- Closes the spring end of a pneumatic spool valve and stops the spool.
- Datum: spool axis on the valve block's end face, with x towards the actuator, y up and z into the block, so the cover lies at negative z. The face runs from x -13 to 14 and from y -22 to 18. The actuator starts at x 14.
- The block has a 10 mm spool bore, M3 threads 8.5 mm deep at (9, 13) and (-8, -17), and a 4 mm exhaust drilling at (7, 6), which must be closed.
- The spool's 6 mm end must stop at z -3.5. Its return spring, 9.4 mm outside, seats at the same z and then pushes with 68 N.
- At 8 bar the 18 mm pilot piston drives the spool this way with 254.5 mm² x 0.8 MPa = 204 N.
- Only exhaust air reaches this end. Outside it is 0 to 60 °C, dusty and hosed down.
- 3,000 a year.

Spring and spool need the same depth, so one pocket with a floor at 3.5 mm serves both.

- **Process:** die cast in A380. At 3,000 a year the die gives outline and pocket to size. The screw holes and head recesses are drawn without draft, so they are drilled and counterbored after casting.
- **Pocket:** 9.8 mm across at its floor, which leaves the spring 0.2 mm a side. Draft opens it to just under the 10 mm bore at the mouth.
- **Thickness:** the plate is 5 mm, so 1.5 mm remains under the pocket. The spool's end lands with 204 - 68 = 136 N, and 136 / (π x 6 x 1.5) = 5 MPa in shear.
- **Outline:** the block's own 27 x 40 mm, with sides that narrow by 2 degrees away from the joint, so nothing passes x 14.
- **Joint face:** flat, with no seal groove. It also closes the 4 mm drilling. Exhaust air needs no seal, but a bare joint doesn't keep out hose water and dust, and rust or grit can jam the spool. So the cover is fitted with a 1 mm bead of silicone flange sealant, in one loop round bore and drilling, inside both screws. The tightest place, between the drilling and the upper screw's hole, leaves the bead 7.3 - 2 - 1.7 = 3.6 mm. The screws are tightened while it is wet, so that metal still meets metal and the spool's stop stays at z -3.5.
- **Screws:** two M3, their heads in recesses 2.5 mm deep. They share the 204 N.

The part in OpenSCAD (millimetres):

```openscad
// End cover. Its flat joint face gets a bead of silicone sealant at assembly.

$fn = 96;

DRAFT = 1.5;
BLOCK_T = 27;
BLOCK_H = 40;
BLOCK_R = 1;
COVER_T = 5;
COVER_TAPER = 2;
SPOOL_Y = -14;
SPOOL_Z = 2;
END_SCREWS = [[9, 13], [-8, -17]];
SCREW_D = 3.4;
BLOCK_MIDDLE = [-BLOCK_T / 2 - SPOOL_Y, -SPOOL_Z];
COVER_POCKET = [9.8, 3.5];  // diameter at the floor, depth
COVER_HEADS = [6.2, 2.5];   // diameter, depth
eps = 0.01;

// Round holes from z = top down to z = bottom.
module holes(places, d, top, bottom) {
    for (p = places)
        translate([p[0], p[1], bottom])
            cylinder(d = d, h = top - bottom);
}

// Drafted round pocket, open at z = 0, d across at its floor.
module pocket(d, depth, draft = DRAFT) {
    h = depth + eps;
    translate([0, 0, -depth])
        cylinder(r1 = d / 2, r2 = d / 2 + h * tan(draft), h = h);
}

// Rounded block section at z = 0, tapering in towards the outer face.
module cover_body() {
    translate([BLOCK_MIDDLE[0], BLOCK_MIDDLE[1], -COVER_T])
        hull()
            for (x = [-1, 1], y = [-1, 1])
                translate([x * (BLOCK_T / 2 - BLOCK_R), y * (BLOCK_H / 2 - BLOCK_R), 0])
                    cylinder(r1 = BLOCK_R - COVER_T * tan(COVER_TAPER), r2 = BLOCK_R, h = COVER_T);
}

difference() {
    cover_body();
    pocket(COVER_POCKET[0], COVER_POCKET[1]);
    holes(END_SCREWS, SCREW_D, eps, -COVER_T - eps);
    holes(END_SCREWS, COVER_HEADS[0], COVER_HEADS[1] - COVER_T, -COVER_T - eps);
}
```
